The first segment of a robotic finger is a hollow body in two halves, which shut over its joints. Design the half on the −x side. Origin: knuckle hinge; z toward the tip; the finger bends toward −y.

- The other half meets it at x = 0; its 1.7 mm screw pilot is at y 4.2, z 21.
- Both joints' bushes are 8.0 wide, on 2.5 mm pins: 13.8 long at z 0, 11.8 at z 40. A 2 × 11.8 link pin lies at y 4.4, z 43.3. No pin may wander out.
- Cord roller, 4.4 × 2.3, on a 1.5 × 9.8 pin at y −2, z 15.
- The knuckle's lug swings into the front as far as z 12; the next segment's lug sweeps 7.8 round the hinge at z 40. Both joints bend 90°.
- A 0.5 mm spring leg rests at x −2.1, y 2.9, z 29.5 to 40.
- The cord pulls 64 N.
- Neighbouring fingers leave 9 mm in x.
- 150 a year.

With a split down the middle, the pins can be shut in by the body itself. The inside is full of pockets, so the half is printed in PA12 powder, without tooling.

The cheeks stand 4.1 mm from the centre, which gives the bushes 0.1 mm a side. The three pin holes are blind and flat-bottomed, milled from the parting side after printing: 3.1 mm deep at the knuckle, 2.1 mm at the other two. With the opposite half they leave 0.6 mm of end play, so no pin needs glue or a clip. A small boss thickens the cheek over the link pin and leaves 1.1 mm of floor there.

Half of the 64 N on the shorter hinge pin, at its least engagement of 1.1 mm between the chamfers, presses the nylon with about 12 MPa.

A cross bar at z 15 holds the roller's pin in a pocket. The front is open for the knuckle's lug, and a groove takes the spring leg. This half is shut sideways over a leg that is already in place and reaches 2.9 mm down into the nylon. A groove round the leg alone, 1.3 mm wide, would leave 1.1 mm of nylon before the parting face, and that would strike the leg. So the groove is open to x = 0, and forward to y 0.9, where it joins the cord's slot. One 2.2 mm tapping screw closes the body, its head sunk in this half.

The model, in FreeCAD:

```python
"""Finger left half."""

import math

import FreeCAD as App
import Part
from FreeCAD import Vector

X = Vector(1, 0, 0)
TAPPING_CLEAR, TAPPING_HEAD = 2.4, 4.6
FORK_W = 8.2
TONGUE_ROOM = 0.4
SPRING_SLOT = 4.9
ROOT_R = 7
LUG_FRONT = -12
ROLLER_W = 2.3
GUIDE_Y = -2
GUIDE_POCKET_D = 1.7
GUIDE_POCKET_W = 11
SEGMENT_SCREW_SEAT = -3.8
HINGE_PIN_D = 2.5
HINGE_PIN = 13.8
SHORT_PIN = 11.8
ANCHOR_PIN = 11.8
PIN_END_PLAY = 0.6  # of such a pin between the floors of its two blind holes
LINK_EYE = 4
LINK_PIN_D = 2
LINK_ANCHOR = (4.4, 3.3)
COIL_R = 2.9
COIL_WIRE = 0.5
COIL_LEG = 10.5
LEG_SEAT = COIL_R + COIL_WIRE / 2

length, radius = 40, 7.2
root, top = (16.5, 15), (15.4, 14)
slot, taper = 17, 2.4
guide, eye = 15, (-4.6, 3.5)


def prism(corners, axis, start, end):
    """Extrudes an outline in (y, z), (x, z) or (x, y) along the third axis."""
    if axis == "x":
        points, way = [Vector(start, u, v) for u, v in corners], Vector(end - start, 0, 0)
    elif axis == "y":
        points, way = [Vector(u, start, v) for u, v in corners], Vector(0, end - start, 0)
    else:
        points, way = [Vector(u, v, start) for u, v in corners], Vector(0, 0, end - start)
    return Part.Face(Part.makePolygon(points + points[:1])).extrude(way)


def block(x0, x1, y0, y1, z0, z1):
    return Part.makeBox(x1 - x0, y1 - y0, z1 - z0, Vector(x0, y0, z0))


def across(d, y, z, width):
    return Part.makeCylinder(d / 2, width, Vector(-width / 2, y, z), X)


def round_edge(shape, y, z, r):
    """Rounds the edge along x at (y, z)."""
    edges = [e for e in shape.Edges
             if abs(e.CenterOfMass.y - y) < 1e-4 and abs(e.CenterOfMass.z - z) < 1e-4]
    return shape.makeFillet(r, edges)


def rounded_section(z, width, depth):
    r = 0.38 * min(width, depth)
    a, b = width / 2, depth / 2
    u, v = a - r, b - r
    m = r * math.sqrt(0.5)

    def line(x0, y0, x1, y1):
        return Part.LineSegment(Vector(x0, y0, z), Vector(x1, y1, z)).toShape()

    def arc(x0, y0, xm, ym, x1, y1):
        return Part.Arc(Vector(x0, y0, z), Vector(xm, ym, z), Vector(x1, y1, z)).toShape()

    return Part.Wire([
        line(-u, -b, u, -b),
        arc(u, -b, u + m, -v - m, a, -v),
        line(a, -v, a, v),
        arc(a, v, u + m, v + m, u, b),
        line(u, b, -u, b),
        arc(-u, b, -u - m, v + m, -a, v),
        line(-a, v, -a, -v),
        arc(-a, -v, -u - m, -v - m, -u, -b),
    ])


def pin_hole(y, z, d, depth, countersink):
    """A blind, flat-bottomed hole with a countersunk mouth in the fork's inner face."""
    at = Vector(side * FORK_W / 2, y, z)
    mouth = Part.makeCone(countersink / 2, d / 2, (countersink - d) / 2, at, X * side)
    return Part.makeCylinder(d / 2, depth, at, X * side).fuse(mouth)


side = -1
# How far the root's lug reaches into the first segment, as that bends over it.
reach = min(0.6 - LUG_FRONT, slot)
anchor_y, anchor_z = LINK_ANCHOR
floor = length - radius

# Beyond its hinge a segment's cheeks draw in, which leaves a notch at each side of the joint.
segment = Part.makeLoft([
    rounded_section(-8, *root),
    rounded_section(7, *root),
    rounded_section(floor, *top),
    rounded_section(length + 2.5, *top),
    rounded_section(length + radius + 1, top[0] - taper, top[1]),
], True, True)
segment = segment.fuse(across(LINK_EYE, anchor_y, length + anchor_z, ANCHOR_PIN + 2.8)).removeSplitter()
w = root[0] / 2 + 0.5
segment = segment.common(prism([(5.4, -8), (w, -1.5), (15, -1.5), (15, 60),
                                (-15, 60), (-15, -1.5), (-w, -1.5), (-5.4, -8)], "y", -15, 15))
waste = block(-15, 15, -15, 15, -10, 0).cut(across(2 * (ROOT_R + 0.4), 0, 0, 40))
segment = segment.cut(waste)

# The upper end: cheeks round in front, with a flat behind that stops the next segment, and room for that one's crank.
flat = round_edge(block(-16, 16, 1.5, top[1] / 2 + 0.5, length - 1, length + radius),
                  top[1] / 2 + 0.5, length + radius, 3)
waste = block(-15, 15, -20, 20, length, length + 20)
waste = waste.cut(across(2 * (radius - 0.3), 0, length, 40)).cut(flat)
segment = segment.cut(waste)
segment = segment.cut(block(-FORK_W / 2, FORK_W / 2, -15, 15, floor, length + 15))
segment = segment.cut(across(2 * math.hypot(*eye) + LINK_EYE + 0.7, 0, length, FORK_W))

# A step at the front of the fork's floor, on which the middle segment's tongue lands at full bend.
stop = Part.Face(rounded_section(floor, *top)).extrude(Vector(0, 0, TONGUE_ROOM))
stop = stop.common(block(-FORK_W / 2, FORK_W / 2, -15, -4.5, floor, floor + 1))
segment = segment.fuse(stop).removeSplitter()

segment = segment.cut(prism([(-12, -9), (12, -9), (12, ROOT_R), (LEG_SEAT, ROOT_R), (LEG_SEAT, reach), (-12, reach)],
                            "x", -FORK_W / 2, FORK_W / 2))
segment = segment.cut(round_edge(block(-FORK_W / 2, FORK_W / 2, -12, -2.5, reach, slot), -2.5, slot, 1))
segment = segment.fuse(across(4, GUIDE_Y, guide, FORK_W)).removeSplitter()
segment = segment.cut(block(-SPRING_SLOT / 2, 0, 0.9, LEG_SEAT, length - COIL_LEG - 0.3, length))  # open to the parting face, since the half shuts sideways over the spring's leg
segment = segment.cut(prism([(-12, reach), (0.9, reach), (0.9, length), (-5.2, length), (-5.2, floor - 1),
                             (-4.4, guide + 2.6), (-12, guide + 2.6)], "x", -ROLLER_W / 2 - 0.2, ROLLER_W / 2 + 0.2))
segment = segment.cut(across(GUIDE_POCKET_D, GUIDE_Y, guide, GUIDE_POCKET_W))

half = segment.common(prism([(0, -6.4), (side * 0.6, -12), (side * 20, -12),
                             (side * 20, 12), (side * 0.6, 12), (0, 6.4)], "z", -20, 70))

# Blind and flat-bottomed, so that the two halves shut in both hinge pins and the link's anchor pin.
for y, z, d, pin in ((0, 0, HINGE_PIN_D, HINGE_PIN),
                     (0, length, HINGE_PIN_D, SHORT_PIN),
                     (anchor_y, length + anchor_z, LINK_PIN_D, ANCHOR_PIN)):
    half = half.cut(pin_hole(y, z, d + 0.05, (pin + PIN_END_PLAY - FORK_W) / 2, d + 0.4))

screw_y, screw_z = top[1] / 2 - 2.8, (max(reach, COIL_LEG) + length - COIL_LEG) / 2
half = half.cut(Part.makeCylinder(TAPPING_CLEAR / 2, 12, Vector(0, screw_y, screw_z), X * side))
half = half.cut(Part.makeCylinder(TAPPING_HEAD / 2, 12, Vector(SEGMENT_SCREW_SEAT, screw_y, screw_z), X * side))

result = half.removeSplitter()
Part.show(result)
```
